A swinging air cylinder shares a control box with mains wiring. This piece walls it off, open only at the box's end. Datum: the cylinder's pivot axis on the box floor; x toward the opening, y to the rear.

- The cylinder's axis is 64 mm up. It is 38 mm across at its caps and 34 mm between, and its rear eye reaches x = −12. It sways 3.7° to the front.
- The opening, in the end wall at x = 191, is 86 mm high, from y = −65 to 43. Its upper front corner is cut off at 45°, 13 mm each way. Leave about 25 mm beside the cylinder there, for fingers.
- Floor screws, M5: (−11, 52), (78, 52), (167, 52), (−13, −31).
- The front panel is at y = −64. A terminal strip reaches y = −49 at x = 63 to 81; a buzzer reaches y = −50 at x = 81 to 109, 75 to 103 mm up. The stop button's back reaches y = −39 at x = 45 to 63, 78 to 96 mm up, and the mains switch's tabs reach as far at x = 7 to 25.
- Two 16 mm grommets pass lines through the closed end; two mains sleeves are clipped on top.
- 300 a year.

The cylinder sways almost only to the front, so the rear wall is straight and the front wall flares by 11°. At the mouth this leaves 24.7 mm behind the cylinder and about 32 mm in front. Near the closed end the guard stays narrow, which keeps it off the terminal strip. A 10 mm bevel along the front upper edge gives the stop button and the buzzer more room, and meets the opening's cut corner.

The roof's underside is about 86 mm above the floor, level with the opening and 3 mm above the cylinder's caps. Two clinch nuts in it hold the sleeves' clips.

The feet turn outward, so their screws can be reached with the guard in place. The rear foot runs the full length. The front one is a 24 mm tab, because the flared wall ends about 1 mm from the front panel.

One blank of 1.2 mm 5052 gives the roof, walls, end flap and feet. It is laser-cut and folded, feet first and bevel last. It carries no load beyond wires, so thin sheet will do.

The part in build123d (millimetres):

```python
"""Cylinder guard. The brief's datum lies at (-367, -65, 15.2) here; the axes run the same way."""

import math
from build123d import *

TONGUE_T = 14
CLIP_REACH = 8
BOX_RIGHT = -175
BOX_FRONT = -130
SHEET = 1.2
FLOOR_Z = TONGUE_T + SHEET
GUARD_X, GUARD_FRONT, GUARD_BACK, GUARD_TOP, GUARD_FLARE, GUARD_BEVEL = -390, -86, -21, 102, 11, 10
GUARD_FOOT, GUARD_HOLE, GUARD_TAB, GUARD_SCREW_X = 14, 8, 24, (-378, -289, -200)
GUARD_GROMMETS = [(-35, 29), (-35, 52)]
SLEEVE_D, SLEEVE_CLIPS = 7, [(-345, -36), (-232, -36)]  # hold the sleeves of the mains cores on the guard's roof
CLEAR = {3: 3.4, 4: 4.5, 5: 5.5, 6: 6.6, 8: 9, 10: 11}
CLINCH_HOLE = 5.4
X = Vector(1, 0, 0)
Y = Vector(0, 1, 0)
Z = Vector(0, 0, 1)
UP, CUT = (Align.CENTER, Align.CENTER, Align.MIN), Mode.SUBTRACT


def at(x=0, y=0, z=0, way=Z, x_dir=None):
    """A place whose z axis points along way."""
    return Plane((x, y, z), x_dir=x_dir or (Y if abs(way.X) > 0.9 else X), z_dir=way).location


def block(x0, x1, y0, y1, z0, z1, mode=Mode.ADD):
    with Locations(((x0 + x1) / 2, (y0 + y1) / 2, (z0 + z1) / 2)):
        Box(abs(x1 - x0), abs(y1 - y0), abs(z1 - z0), mode=mode)


def boss(d, length, way, *points, mode=Mode.ADD):
    with Locations(*[at(*p, way=way) for p in points]):
        Cylinder(d / 2, length, align=UP, mode=mode)


def drill(d, depth, way, *points):
    boss(d, depth, way, *points, mode=CUT)


def outline(*points, plane=Plane.XY):
    """A face through corners (u, v) or rounded corners (u, v, radius)."""
    if sum(p[0] * q[1] - p[1] * q[0] for p, q in zip(points, points[1:] + points[:1])) < 0:
        points = points[::-1]
    with BuildSketch(plane) as face:
        Polygon(*[p[:2] for p in points], align=None)
        for u, v, radius in (p for p in points if len(p) == 3):
            fillet(face.vertices().sort_by_distance((u, v, 0))[0], radius)
    return face.sketch


def folded(t, r, *points, plane):
    """The section of bent sheet; its outside runs anticlockwise through the points."""
    with BuildSketch(plane) as section:
        with BuildLine():
            FilletPolyline(*points, radius=r + t)
            offset(amount=t, side=Side.LEFT)
        make_face()
    return section.sketch


GUARD_WALL = Pos(GUARD_X, GUARD_FRONT, 0) * Rot(0, 0, -GUARD_FLARE)  # x runs along the outside of the guard's front wall
GUARD_SCREWS = [*[(x, GUARD_BACK + GUARD_HOLE) for x in GUARD_SCREW_X], tuple((GUARD_WALL * Pos(GUARD_TAB / 2, -GUARD_HOLE, 0)).position)[:2]]
GUARD_NUTS = [(x + SLEEVE_D / 2 + CLIP_REACH, y) for x, y in SLEEVE_CLIPS]

t, top, low, mouth, relief, bevel = SHEET, GUARD_TOP, FLOOR_Z + 0.3, BOX_RIGHT - SHEET - 0.5, 4, GUARD_BEVEL
front, rear, reach, mitre = Plane(GUARD_WALL), Plane((GUARD_X, GUARD_BACK, 0)), 1.1 * (mouth - GUARD_X), t * math.tan(math.pi / 8)
foot = [(0, FLOOR_Z + t, t), (-GUARD_FOOT, FLOOR_Z + t), (-GUARD_FOOT, FLOOR_Z), (t, FLOOR_Z, 2 * t)]
walls = ((front, 1, bevel + relief, [(bevel, top, 2 * t), (0, top - bevel, 2 * t), *foot, (t, top - bevel - mitre, t), (bevel + mitre, top - t, t)]),
         (rear, -1, relief, [(0, top, 2 * t), *foot, (t, top - t, t)]))
with BuildPart() as guard:
    for wall, s, edge, corners in walls:
        section = Plane(wall.origin, x_dir=wall.y_dir * s, z_dir=wall.x_dir * s)
        extrude(outline((edge, top), *corners, (edge, top - t), plane=section), amount=reach, dir=wall.x_dir)
        with Locations(wall):
            block(0, relief, 0, s * edge, top - relief, top, CUT)
    with Locations(front):
        block(GUARD_TAB, reach, -GUARD_FOOT, t, FLOOR_Z, FLOOR_Z + relief, CUT)
        block(GUARD_TAB + 2, reach, 0, t, low, FLOOR_Z + relief)
        block(0, relief, 0, bevel, top - bevel - 2, top, CUT)
    roof = [tuple(front.from_local_coords((x, bevel + 2)))[:2] for x in (relief, reach)]
    extrude(outline(*roof, (roof[1][0], GUARD_BACK - 3), (GUARD_X + relief, GUARD_BACK - 3), (GUARD_X + relief, roof[0][1] + 2),
                    plane=Plane.XY.offset(top)), amount=-t)
    y0, y1 = GUARD_FRONT + t + 0.3, GUARD_BACK - t - 0.3
    extrude(folded(t, t, (GUARD_X + 2 * relief, top), (GUARD_X, top), (GUARD_X, top - relief), plane=Plane.XZ.offset(relief - GUARD_BACK)),
            amount=GUARD_BACK - GUARD_FRONT - bevel - 2.5 * relief, dir=-Y)
    extrude(outline((y0, low), (y1, low), (y1, top - relief), (y0 + bevel - relief, top - relief), (y0, top - bevel), plane=Plane.YZ.offset(GUARD_X)), amount=t)
    block(mouth, 0, 2 * BOX_FRONT, 0, 0, top, CUT)
    drill(16, t, X, *[(GUARD_X, *p) for p in GUARD_GROMMETS])
    drill(CLEAR[5], t, Z, *[(*p, FLOOR_Z) for p in GUARD_SCREWS])
    drill(CLINCH_HOLE, t, -Z, *[(*p, top) for p in GUARD_NUTS])

result = guard.part
```
